Please design the moving jaw of a board holder. It grips the right edge of a 1.6 mm circuit board with 8 N and hangs on two upright spring leaves.

The datum is the axis of the M4 screws that join jaw and leaves. It runs along x, with x = 0 at the outer leaf's inner face, y rearward and z up.
- Outer leaf: lies on your right side, z -9 to 7.5, and runs rearward. It must be free to bend from y = 8 on, as the jaw moves up to 3.3 mm to the right.
- Inner leaf: its face is at x = -16, clamped from y = -7 to 8. An M4 screw enters from each side.
- Slider: stands from y = 109 rearward, with its top at z = 7.5.
- Board: underside at z = 10.4, edge 2 mm inside the jaw.
- Table: at z = -10.

Grip at least 130 mm of board edge. Twenty a year.

The jaw must reach over the slider and still leave its own spring room to move. I mill it from 6061 aluminium as a bar 6 mm thick and 145 mm long, from y = -13 to 132, with its top at z = 15.

The board's slot is 2 mm deep and 1.8 mm high, which leaves 0.2 mm for a 1.6 mm board. Below it the bar goes down to z = -9.8, just clear of the table. It stops at y = 103, before the slider; from there only the strip above z = 8 carries on, 0.5 mm over the slider's top.

On the right side a relief 3.5 mm deep begins at y = 8. The jaw moves 3.3 mm while the leaf's far end stands still, so without the relief the two would collide. A block on the left reaches to x = -16 and seats the inner leaf. One M4 thread runs right through it and takes both screws. The finish is anodised.

The model, in build123d:

```python
"""Right rail. Here y = 0 lies 35 mm behind the axis of the M4 screws; x and z are the brief's."""

from build123d import *

RIGHT = Rot(0, 90, 0)
PITCH = {2: 0.4, 2.5: 0.45, 3: 0.5, 4: 0.7, 5: 0.8, 6: 1}  # ISO 261
RAIL_H = 25
LEDGE, LEDGE_Z = 2, (20.4, 22.2)  # slots for a 1.6 mm board
SLOT_Z = 10
JAW_Y = (-48, 97)
JAW_T = 6
LEAF_SPAN = 16
LEAF_Z = (-9, 7.5)
LEAF_KNOB_Y = -35


def on(way, points):
    """Places on a face that looks that way."""
    return [Pos(*p) * way for p in points]


def outline(*corners, mode=Mode.ADD):
    """A polygon; a corner's third number is its radius, or its chamfer if negative."""
    with BuildSketch(mode=Mode.PRIVATE) as s:
        Polygon(*[c[:2] for c in corners], align=None)
        for x, y, size in (c for c in corners if len(c) == 3):
            corner = s.vertices().sort_by_distance((x, y))[0]
            fillet(corner, size) if size > 0 else chamfer(corner, -size)
    add(s.sketch, mode=mode)


def panel(x, y, radius=0, mode=Mode.ADD):
    """A rectangle between two x and two y."""
    with Locations((sum(x) / 2, sum(y) / 2)):
        w, h = abs(x[1] - x[0]), abs(y[1] - y[0])
        RectangleRounded(w, h, radius, mode=mode) if radius else Rectangle(w, h, mode=mode)


def block(x, y, z, mode=Mode.ADD):
    with Locations((sum(x) / 2, sum(y) / 2, sum(z) / 2)):
        Box(abs(x[1] - x[0]), abs(y[1] - y[0]), abs(z[1] - z[0]), mode=mode)


def drill(places, d, depth, lead=0):
    """Holes under the places, with a 90 degree lead-in."""
    with Locations(*places):
        Cylinder(d / 2, depth, align=(Align.CENTER, Align.CENTER, Align.MAX), mode=Mode.SUBTRACT)
        if lead:
            Cone(d / 2, d / 2 + lead, lead, align=(Align.CENTER, Align.CENTER, Align.MAX), mode=Mode.SUBTRACT)


def tap(places, m, depth, through=False, pitch=None):
    """Metric threads; a blind one is drilled three pitches deeper."""
    drill(places, m, depth)
    if not through:
        pitch = pitch or PITCH[m]
        drill(places, m - pitch, depth + 3 * pitch)


(front, rear), top = JAW_Y, RAIL_H - SLOT_Z
with BuildPart() as p:
    with BuildSketch(Plane.YZ):
        outline((front, 0.2 - SLOT_Z), (68, 0.2 - SLOT_Z), (68, 8, 4.5), (rear, 8), (rear, top), (front, top))
    extrude(amount=-JAW_T)
    block((-LEAF_SPAN, -JAW_T), (LEAF_KNOB_Y - 7, LEAF_KNOB_Y + 8), (0.2 - SLOT_Z, LEAF_Z[1]))  # seat of the inner leaf
    block((-JAW_T, LEDGE - JAW_T), JAW_Y, [z - SLOT_Z for z in LEDGE_Z], Mode.SUBTRACT)
    with BuildSketch(Plane.YZ):
        panel((LEAF_KNOB_Y + 8, rear + 5), (-2 * SLOT_Z, 8), 4.5)  # room for the leaf to bend
    extrude(amount=-3.5, mode=Mode.SUBTRACT)
    tap(on(RIGHT, [(0, LEAF_KNOB_Y, 0)]), 4, LEAF_SPAN, True)

result = p.part
```
